One end of a lifter's toothed belt is held to the carriage by this block, 120 a year. The belt is HTD 8M, 30 mm wide and 2.24 mm thick between its teeth. A toothed plate 56 mm square presses it on, with four M5 screws on 44 x 20 mm. The carriage plate stands 42 mm to the side of the belt's middle, at the floor of an upright groove 42.2 mm wide, whose centre line is 11.35 mm behind the belt's back. On that line the plate has three 9 mm holes for M8 screws, 22 and 2 mm below the clamp's middle and 18 mm above it. The belt pulls up with 1,300 N, or 2,600 N at peak. From below, an M8 tensioning screw pulls down with 1,300 N, in line with the belt's middle and the groove's centre.

Two things must meet here: a flat face for the belt and a wide foot for the plate. That makes an L in plan, so the outline is milled from 6061 plate and the threads are added in a jig.

The belt's back lies in a channel 31 mm wide and 2 mm deep. The toothed plate seats on the block beside it, so the belt is squeezed by 0.24 mm, about a tenth, however hard the screws are tightened.

The foot is 42 mm wide and fills the groove, which keeps the block upright. At peak the pull acts 42 mm from the plate, a moment of 109 N m. With the block's top edge as heel, the lowest M8 screw sees about 1.6 kN, so 18 mm of thread in aluminium is ample.

The block reaches 32 mm below the clamp's middle and gives the tensioning screw a thread 26 mm deep.

CAD program (FreeCAD, mm):

```python
"""Anchor block: z = 0 is the clamp's middle, and y = 0 the pulleys' axes, 34.65 in front of the belt's back."""

import math
import FreeCAD as App
import Part
from FreeCAD import Vector

PITCH = {3: 0.5, 4: 0.7, 5: 0.8, 6: 1, 8: 1.25}
CORE = {3: 2.5, 4: 3.3, 5: 4.2, 6: 5, 8: 6.8}
FOOT_Z = 38
END_T = 10
COLUMN_Z = FOOT_Z + END_T
AXLE_IN = 45
DRIVE_Z = COLUMN_Z + AXLE_IN
BLOCK_H = 40
BELT_PITCH = 8
TEETH = 26
BELT_BACK = 1.55
PITCH_R = TEETH * BELT_PITCH / (2 * math.pi)
BACK_R = PITCH_R + BELT_BACK
CARRIAGE_X, CARRIAGE_Z = BLOCK_H, 548
ANCHOR_Y, ANCHOR_ROWS = -46, (163, 183, 203)
GUIDE_DEEP = 2
CLAMP_W = 56
CLAMP_TEETH = 7
CLAMP_L = CLAMP_TEETH * BELT_PITCH
CLAMP_SCREWS = [(x, z) for x in (-22, 22) for z in (-10, 10)]
CLAMP_Z = (DRIVE_Z + 69 * BELT_PITCH, DRIVE_Z + 80 * BELT_PITCH)
CHANNEL_W, CHANNEL_DEEP = 31, 2  # the clamp seats on the block and squeezes the belt by a tenth
CLAMP_Y = -BACK_R + CHANNEL_DEEP
BELT_BLOCK_W, BELT_BLOCK_FOOT = 42, 13
BELT_BLOCK_X, BELT_BLOCK_Y = CARRIAGE_X + GUIDE_DEEP, (ANCHOR_Y - BELT_BLOCK_W / 2, ANCHOR_Y + BELT_BLOCK_W / 2)
ANCHOR_UNDER = 32  # from the clamp's middle to the anchor block's underside
JACK_DEEP = 26


def drilled(size, thread):
    """Depth of the core hole under a blind thread."""
    return thread + 3 * PITCH[size]


def hole(shape, diameter, depth, point, inward):
    return shape.cut(Part.makeCylinder(diameter / 2, depth, point, inward))


def blind_thread(shape, size, depth, point, inward):
    shape = hole(shape, size, depth, point, inward)
    return hole(shape, CORE[size], drilled(size, depth), point, inward)


ANCHOR_THREAD = 18
CLAMP_THREAD = 11


def belt_block_outline():
    """Seen from above, with the belt's middle at x = 0 and the carriage plate to the right."""
    (back, front), foot = BELT_BLOCK_Y, BELT_BLOCK_X - BELT_BLOCK_FOOT
    return [(-CLAMP_W / 2, back), (BELT_BLOCK_X, back), (BELT_BLOCK_X, front), (foot, front), (foot, CLAMP_Y), (-CLAMP_W / 2, CLAMP_Y)]


def belt_block(under):
    height = under + CLAMP_L / 2
    points = [Vector(x, y, -under) for x, y in belt_block_outline()]
    block = Part.Face(Part.makePolygon(points + points[:1])).extrude(Vector(0, 0, height))
    block = block.cut(Part.makeBox(CHANNEL_W, 2 * CHANNEL_DEEP, height,
                                   Vector(-CHANNEL_W / 2, CLAMP_Y - CHANNEL_DEEP, -under)))
    for x, z in CLAMP_SCREWS:
        block = blind_thread(block, 5, CLAMP_THREAD, Vector(x, CLAMP_Y, z), Vector(0, -1, 0))
    return block


block = belt_block(ANCHOR_UNDER)
for row in ANCHOR_ROWS:
    block = blind_thread(block, 8, ANCHOR_THREAD,
                         Vector(BELT_BLOCK_X, ANCHOR_Y, CARRIAGE_Z + row - CLAMP_Z[1]), Vector(-1, 0, 0))
block = blind_thread(block, 8, JACK_DEEP, Vector(0, ANCHOR_Y, -ANCHOR_UNDER), Vector(0, 0, 1))

result = block
Part.show(result)
```
